We need 3,000 a year of the ring that closes a crossed roller bearing at the output of a greased gear reducer and holds its shaft seal. Take the split face against the other half-ring as z = 0, plus toward the output. That half has a Ø48.995 pilot standing 2 mm in, a 1.5 mm spring dowel on Ø54.5 at 0° standing out 2.25 mm, its free end up to Ø1.8, and holes on Ø54 for eight M3 × 20 cap screws from 22.5° and four M3 × 12 from 45°, put in from the output side; the short ones need 6.5 mm of thread. Rollers of Ø4 × 3.9 circle on Ø42 at z = 2.25, axes at 45°. The output shaft is Ø38, its seal 38 × 46 × 4, and the driven link turns at z = 10. Loads are 6.79 kN sideways or 57.6 Nm of tilt, inside a Ø63 bore.

The ring carries half of the raceway, so it has to be hard: 100Cr6, turned from tube, drilled, then hardened through. Seal seat, raceway, socket and split face are ground in one holding. The rollers' size grade sets their preload.

The rim is Ø60 × 5.5, which leaves the M3 × 12 screws their 6.5 mm of thread. The socket is Ø49 × 2.5, so the 2 mm pilot can't bottom. Behind the rim a Ø47.8 collar holds the seal in a Ø46 seat and ends at z = 9.5, 0.5 mm short of the turning link. Its wall is only 0.9 mm, because the 5.5 mm screw heads on Ø54 start 0.35 mm outside it. The dowel's hole is Ø1.9 × 3, as it only lines up the twelve Ø3.4 screw holes.

The part in build123d (millimetres):

```python
"""Rear ring. The half of the outer ring that closes the roller groove; its collar holds the lip seal.

Drawn in the reducer's frame: the split face lies at Z = -27 and the output is toward -Z, so the brief's z is -27 - Z.
"""

from math import sqrt
from build123d import *

M3, M4, M5 = 3, 4, 5
CLEAR_D = {M3: 3.4, M4: 4.5, M5: 5.3}  # ISO 273 medium, M5 fine
EDGE = 0.3
BREAK = 0.2
ROOT_R = 0.5
BODY_D = 60
RING_CIRCLE, MOUNT_SCREWS, JOIN_SCREWS = 54, 8, 4
RING_CLOCK = 180 / MOUNT_SCREWS  # the outer rings' first mounting hole, from their own X axis
JOIN_START = 180 / JOIN_SCREWS
CLOCK_D, CLOCK_DEPTH = 1.9, 3  # the hole for the free end of the front ring's spring dowel, which clocks this ring
SPLIT_Z, REAR_Z = -27, -32.5
ROLLER_D = 4
ROLLER_CIRCLE = 42
VEE = ROLLER_D / sqrt(2)  # from a roller's centre to the corner of its groove
LAND_GAP = 0.4  # from the roller circle to each ring's land
RELIEF_W = 0.5  # wheel run-out in the corner of each groove
STEP_D, STEP_L = 49, 2  # the front ring's ground pilot in the rear ring
CLOCK_CIRCLE = (STEP_D + BODY_D) / 2  # the clocking dowel stands in the middle of the rear ring's rim
ROLLER_Z = SPLIT_Z - STEP_L - RELIEF_W / 2
RACE_D, RACE_HALF = ROLLER_CIRCLE + 2 * VEE - RELIEF_W, VEE - LAND_GAP  # where the outer raceways end; half of a groove's mouth
OUTER_LAND_D = ROLLER_CIRCLE + 2 * LAND_GAP
COLLAR_D, COLLAR_Z = 47.8, -36.5
SEAL_OD, SEAL_W = 46, 4
SEAL_Z = COLLAR_Z + SEAL_W


def rims(part, *circles):
    """The round edges about the axis, each given as (diameter, z)."""
    rounds = [e for e in part.edges().filter_by(GeomType.CIRCLE) if e.is_closed]
    return [e for d, z in circles for e in rounds if abs(2 * e.radius - d) < 1e-4 and (e.arc_center - Vector(0, 0, z)).length < 1e-4]


def half_section(*corners):
    """The sketch of a turned piece, from corners given as (diameter, z)."""
    with BuildSketch(Plane.XZ) as section:
        with BuildLine():
            Polyline(*[(d / 2, z) for d, z in corners], close=True)
        make_face()
    return section.sketch


socket_z = ROLLER_Z - RELIEF_W / 2
with BuildPart() as ring:
    revolve(half_section(
        (SEAL_OD, COLLAR_Z), (COLLAR_D, COLLAR_Z), (COLLAR_D, REAR_Z), (BODY_D, REAR_Z), (BODY_D, SPLIT_Z),
        (STEP_D, SPLIT_Z), (STEP_D, socket_z), (RACE_D, socket_z),
        (OUTER_LAND_D, ROLLER_Z - RACE_HALF), (OUTER_LAND_D, SEAL_Z), (SEAL_OD, SEAL_Z)), Axis.Z)
    chamfer(rims(ring, (BODY_D, SPLIT_Z), (STEP_D, SPLIT_Z), (SEAL_OD, COLLAR_Z)), EDGE)
    chamfer(rims(ring, (BODY_D, REAR_Z), (COLLAR_D, COLLAR_Z)), BREAK)
    fillet(rims(ring, (SEAL_OD, SEAL_Z)), ROOT_R)
    fillet(rims(ring, (COLLAR_D, REAR_Z), (STEP_D, socket_z)), EDGE)
    with Locations((0, 0, SPLIT_Z)):
        with PolarLocations(RING_CIRCLE / 2, MOUNT_SCREWS, RING_CLOCK):
            Hole(CLEAR_D[M3] / 2)
        with PolarLocations(RING_CIRCLE / 2, JOIN_SCREWS, JOIN_START):
            Hole(CLEAR_D[M3] / 2)
        with Locations((CLOCK_CIRCLE / 2, 0)):
            CounterSinkHole(CLOCK_D / 2, CLOCK_D / 2 + EDGE, CLOCK_DEPTH, 90)

result = ring.part
```
